A split pinion takes up its own backlash when its two halves are twisted against each other. Design the spring that does the twisting. Four act side by side on each pinion, and a robot has three pinions, so we need 1,800 a year.

Take the shaft axis as datum. One half carries a 5 mm pin and the other a 4 mm pin, both 15 mm from the axis and 32° apart. The four springs together must press the pins toward each other with at least 450 N. They lie in a 3.3 mm gap between the halves, round a 20 mm shaft, and must stay inside the 39 mm root circle of the teeth. Movement in service is a few hundredths of a millimetre. The space is greased.

The pins have to be squeezed together, so the spring is an open ring whose ends bear on their outer sides. Over the pins the span is 12.77 mm. The free gap is 12.07 mm, so fitting opens each ring by 0.7 mm.

The ring runs from 10.5 to 18 mm radius, clear of shaft and tooth roots. Four leaves of 0.8 mm make 3.2 mm and fit the 3.3 mm gap. For a slit ring, F = δEI / (3πR³) = 0.7 × 206,000 × 28.1 / (9.42 × 14.25³) ≈ 150 N. Four give up to 600 N, which leaves room for losses above the 450 N asked.

Bending stress opposite the gap is 150 × 28.5 / 7.5 = 570 MPa, and about a fifth more at the curved inner edge, so it must be spring steel. The leaf is flat, so it is laser cut from strip that is already hard and needs no forming or heat treatment. The corners at the gap are rounded by 0.5 mm.

CAD program (CadQuery, mm):

```python
"""Scissors spring."""

from itertools import pairwise
from math import acos, atan2, cos, degrees, hypot, radians, sin
import cadquery as cq


def polar(r, angle, centre=(0, 0)):
    return (centre[0] + r * cos(radians(angle)), centre[1] + r * sin(radians(angle)))


def arcs_of(circles):
    """Start, middle and end of each corner's arc; straight lines run between them."""
    normals = [degrees(atan2(b[1] - a[1], b[0] - a[0]) - acos((a[2] - b[2]) / hypot(b[0] - a[0], b[1] - a[1])))
               for a, b in pairwise([circles[-1], *circles, circles[0]])]
    turns = [(b - a) % 360 - 360 * (r < 0) for (a, b), (_, _, r) in zip(pairwise(normals), circles)]
    return [[polar(r, start + turn * k / 2, (u, v)) for k in range(3)] for (u, v, r), start, turn in zip(circles, normals, turns)]


LEAF = 0.8
LEAF_RADII = (10.5, 18)
LEAF_PRELOAD = 0.35
FIXED_PIN, LOOSE_PIN = polar(15, 164), polar(15, 196)  # the pinion's pin also keeps the loose half within 0.2 of its place while it is out of mesh
FIXED_PIN_SIZE = (5, 16)
LOOSE_PIN_SIZE = (4, 8)


def leaf_outline():
    """A ring with a gap on -X, in which the two pins stand."""
    (inner, outer), r = LEAF_RADII, 0.5
    ends = (FIXED_PIN[1] + FIXED_PIN_SIZE[0] / 2 - LEAF_PRELOAD + r, LOOSE_PIN[1] - LOOSE_PIN_SIZE[0] / 2 + LEAF_PRELOAD - r)
    (a, b), (c, d) = ([(-(reach ** 2 - y ** 2) ** 0.5, y, r) for reach in (outer - r + 0.05, inner + r + 0.05)] for y in ends)
    return [(0, 0, outer), a, b, (0, 0, -inner), d, c]


def make_scissors_spring():
    arcs = arcs_of(leaf_outline())
    profile = cq.Workplane("XY").moveTo(*arcs[-1][2])
    for start, middle, end in arcs:
        profile = profile.lineTo(*start).threePointArc(middle, end)
    return profile.close().extrude(LEAF)


result = make_scissors_spring()
```
